A robot's waste tank is a drawer that must lock by itself when pushed in and open under a thumb. The latch rides in the drawer. Heights count from its spring's seat, depths forward from the inside of the drawer's front wall.

- The catch is a fixed panel whose back is flush with that inside face and whose lower edge is at 61.5. A rib lies over it at 65.2.
- The front wall is 2.7 thick, with a slot 29.4 wide from 13.5 to 26.5. Trim above the slot stands 8.7 out from the datum face.
- Guides stand 34.4 apart; the tank's wall is 8.6 deep.
- The spring has a 4.5 bore, lies 1.55 deep, and is 10 long at rest and 6.5 when pressed.
- Hold a 60 N tug on the drawer. Wet, gritty, used daily for years; 2,000 a year.

It must slide on plastic for years without grease, in dirty water. Acetal does that, and moulding gives slider, button and spring peg in one piece.

The slider is 34 wide, 54 tall and 2.5 thick. At rest its top stands 2.5 mm behind the panel's edge; the 60 N then spreads over 34 x 2.5 mm, 0.7 MPa. Two ribs bring the depth to 8 mm and pass the load to the tank's wall.

The top slopes down 4.4 mm over its forward 7 mm. As the drawer goes in, the panel's edge rides up this slope and pushes the latch down.

The button is 9.5 tall in a 13 mm slot, so it travels 3.5 mm: 2.5 to free the catch and 1 to spare. It stands 1 mm beyond the trim for the thumb, and is cored from behind to a 2 mm face. The peg, 2.8 x 2.5, fits inside the spring. The gate is on its end, where nothing rubs.

The model, in FreeCAD:

```python
"""Tank latch. Acetal slider: its top catches behind the fixed panel, and the thumb presses its button down.
Places are the robot's: z counts up from the floor, with the spring's seat at 93, and y runs forward, with the inside of the drawer's front wall at -240.3."""

import math

import FreeCAD as App
import Part
from FreeCAD import Vector

WALL = 2.5
DEEP_DRAFT = 0.6
TONGUE_Y = -249
BUTTON_HALF = 14.5
BUTTON_Z = (110, 119.5)
LATCH_HALF = 17
LATCH_Y = (-240, -232)
LATCH_Z = (103, 157)
LATCH_PEG = 4
FAR = 300


def rect(x0, x1, z0, z1, y, r=0):
    """A closed outline across y. Its corners are rounded by r."""
    if not r:
        return Part.makePolygon([Vector(x0, y, z0), Vector(x1, y, z0), Vector(x1, y, z1), Vector(x0, y, z1), Vector(x0, y, z0)])
    k = r * (1 - math.sqrt(0.5))
    corners = [  # start, middle and end of each arc
        ((x1 - r, z0), (x1 - k, z0 + k), (x1, z0 + r)),
        ((x1, z1 - r), (x1 - k, z1 - k), (x1 - r, z1)),
        ((x0 + r, z1), (x0 + k, z1 - k), (x0, z1 - r)),
        ((x0, z0 + r), (x0 + k, z0 + k), (x0 + r, z0)),
    ]
    corners = [[Vector(x, y, z) for x, z in corner] for corner in corners]
    edges = []
    for i, corner in enumerate(corners):
        edges.append(Part.LineSegment(corners[i - 1][2], corner[0]).toShape())
        edges.append(Part.Arc(*corner).toShape())
    return Part.Wire(edges)


def pad(x0, x1, z0, z1, y0, y1, draft, r=0):
    """Extrudes a rectangle from y0 to y1; it narrows on the way."""
    d = abs(y1 - y0) * math.tan(math.radians(draft))
    start = rect(x0, x1, z0, z1, y0, r)
    end = rect(x0 + d, x1 - d, z0 + d, z1 - d, y1, r - d if r else 0)
    return Part.makeLoft([start, end], True, True)


(front, back), (z0, z1) = LATCH_Y, LATCH_Z
latch = Part.makeBox(2 * LATCH_HALF, WALL, z1 - z0, Vector(-LATCH_HALF, front, z0))
ribs = [pad(x - 1, x + 1, z0, z1, front + 1, back, DEEP_DRAFT) for x in (1 - LATCH_HALF + 0.2, LATCH_HALF - 1.2)]
latch = latch.multiFuse(ribs).removeSplitter()

lead_in = [(front + 1, z1), (back + 1, z1 - 5), (back + 1, z1 + 1), (front + 1, z1 + 1), (front + 1, z1)]
lead_in = Part.Face(Part.makePolygon([Vector(-FAR, y, z) for y, z in lead_in]))
latch = latch.cut(lead_in.extrude(Vector(2 * FAR, 0, 0)))

button = pad(-BUTTON_HALF, BUTTON_HALF, *BUTTON_Z, front, TONGUE_Y - 1, DEEP_DRAFT, 1)
latch = latch.fuse(button).removeSplitter()
latch = latch.cut(pad(2 - BUTTON_HALF, BUTTON_HALF - 2, BUTTON_Z[0] + 2, BUTTON_Z[1] - 2, front + WALL, TONGUE_Y + 1, DEEP_DRAFT, 0.5))

peg = Part.makeBox(2.8, WALL, LATCH_PEG, Vector(-1.4, front, z0 - LATCH_PEG))  # spring peg
latch = latch.fuse(peg).removeSplitter()

result = latch
Part.show(result)
```
